- Carries a mobile robot's driven wheel and takes its torque from a gearhead.
- Datum: inner face of the inner wheel bearing, z outward.
- Gearhead shaft: 14 mm, ending at z = 24, with a 5 mm wide key from z = -4 to 21 that reaches 9 mm from the axis. The gearhead's nearest face is at z = -8, in a 40 mm bore.
- Two 6005 bearings, 25 mm bore, at z = 0 to 12 and 24 to 36; their inner rings are 32 mm outside. A 5 mm spacer follows.
- Wheel hub: 24 mm bore, z = 41 to 59.5, driven by a parallel key 8 x 7 x 18 mm and held by a washer and an M8 screw.
- Peak torque 40 N m, both ways. Tyre load up to 1,600 N at z = 37. About 92 rpm.
- The gearhead must carry no wheel load.
- 300 a year.

Torque settles the material. At 40 N m the gearhead's key presses its keyway with 40 / 0.007 / (20 x 2) = 143 MPa, reversing, so I choose 42CrMo4. Bending is slight, since the tyre's load lies only 7 mm from the outer bearing's middle.

The axle is turned from bar. A 31 mm head stops the inner bearing and stays inside its 32 mm ring. The journal is 25.01 mm for a light press. A short taper leads down to the 24 mm wheel seat, which ends 1 mm short of the hub's face so that the washer clamps the hub and not the axle.

The bore is 14.02 mm: the gearhead's shaft turns the axle without being held rigidly by it. Its keyway is blind, so a 6 mm cross hole gives the slotting tool somewhere to run out. The wheel's key seat is milled open at the end. About 6.5 mm of solid steel remains between the bore and the M8 thread.

The model, in CadQuery:

```python
"""Drive axle. z = 0 is the shoulder behind the inner bearing; the gearhead's shaft goes into the head."""

import cadquery as cq

GEAR_SHAFT = 14
CARRIER_FACE = 156
SPIGOT_L = 3
WHEEL_BEARING = (25, 47, 12, 32)
BEARING_GAP = 12
BEARING_START = CARRIER_FACE - SPIGOT_L
BEARING_END = BEARING_START + 2 * WHEEL_BEARING[2] + BEARING_GAP
HUB_SPACER_L = 5
HUB_L = 18.5
HUB_BORE = 24
HUB_START = BEARING_END + HUB_SPACER_L
AXLE_HEAD = (31, 7)
KEY = (18, 8, 7)  # DIN 6885 B: the 40 N m peak presses the hub's keyway with 62 MPa
PITCH = {2.5: 0.45, 3: 0.5, 4: 0.7, 5: 0.8, 6: 1, 8: 1.25, 10: 1.5}
AXLE_ENGAGED = 15
FIT = 0.03
RING_PRESS = 0.01


def section(*points):
    """Half section of a round piece, (radius, z)."""
    return cq.Workplane("XZ").polyline(points).close()


def thread_depth(d, engaged):
    return engaged + 2 * PITCH[d]


def drill_depth(d, engaged):
    return engaged + 4 * PITCH[d]


def tapped(d, engaged):
    """A blind thread under z = 0 for a screw that goes in so far."""
    core, thread, drilled = (d - PITCH[d]) / 2, thread_depth(d, engaged), drill_depth(d, engaged)
    return section(
        (0, 0), (d / 2, 0), (d / 2, -thread), (core, -thread), (core, -drilled), (0, -drilled - 0.6 * core)
    ).revolve(360, (0, 0, 0), (0, 1, 0))


AXLE_SHOULDER = HUB_START - 0.5 - BEARING_START
AXLE_END = HUB_START + HUB_L - 1 - BEARING_START  # 1 short of the hub's face, so that the end washer clamps the wheel
AXLE_BORE = GEAR_SHAFT + 0.02  # as F7, so that the gearhead's shaft only turns the axle
AXLE_BORE_L, AXLE_KEYWAY, RUN_OUT = 32, (5, 9.4, 28), 6  # DIN 6885 on 14: wide, from the axis, long; the cross hole in which it ends
KEY_SEAT = 4
SEAT_START = HUB_START - BEARING_START  # the key's seat is open at the axle's end, and its round end lies under the hub spacer

head, start = AXLE_HEAD[0] / 2, -AXLE_HEAD[1]
journal, seat, bore = (WHEEL_BEARING[0] + RING_PRESS) / 2, (HUB_BORE - FIT) / 2, AXLE_BORE / 2
floor, drilled = start + AXLE_BORE_L, (GEAR_SHAFT - 1) / 2

axle = section(
    (bore + 0.5, start), (head - 0.5, start), (head, start + 0.5), (head, 0), (journal, 0), (journal, AXLE_SHOULDER - 2),
    (seat, AXLE_SHOULDER), (seat, AXLE_END - 0.5), (seat - 0.5, AXLE_END), (0, AXLE_END),
    (0, floor + 1 + 0.6 * drilled), (drilled, floor + 1), (drilled, floor), (bore, floor), (bore, start + 0.5),
).revolve(360, (0, 0, 0), (0, 1, 0))

keyway = (
    cq.Workplane("XY", origin=(0, 0, start))
    .box(AXLE_KEYWAY[1], AXLE_KEYWAY[0], AXLE_KEYWAY[2], centered=(False, True, False))
)
run_out = cq.Workplane("YZ", origin=(0, 0, start + AXLE_KEYWAY[2])).circle(RUN_OUT / 2).extrude(head)
key_seat = (
    cq.Workplane("YZ")
    .workplane(offset=HUB_BORE / 2 - KEY_SEAT)
    .center(0, AXLE_END)
    .slot2D(2 * (AXLE_END - SEAT_START) + KEY[1], KEY[1], 90)
    .extrude(KEY[2])
)

result = (
    axle
    .cut(tapped(8, AXLE_ENGAGED).translate((0, 0, AXLE_END)))
    .cut(keyway)
    .cut(run_out)
    .cut(key_seat)
)
```
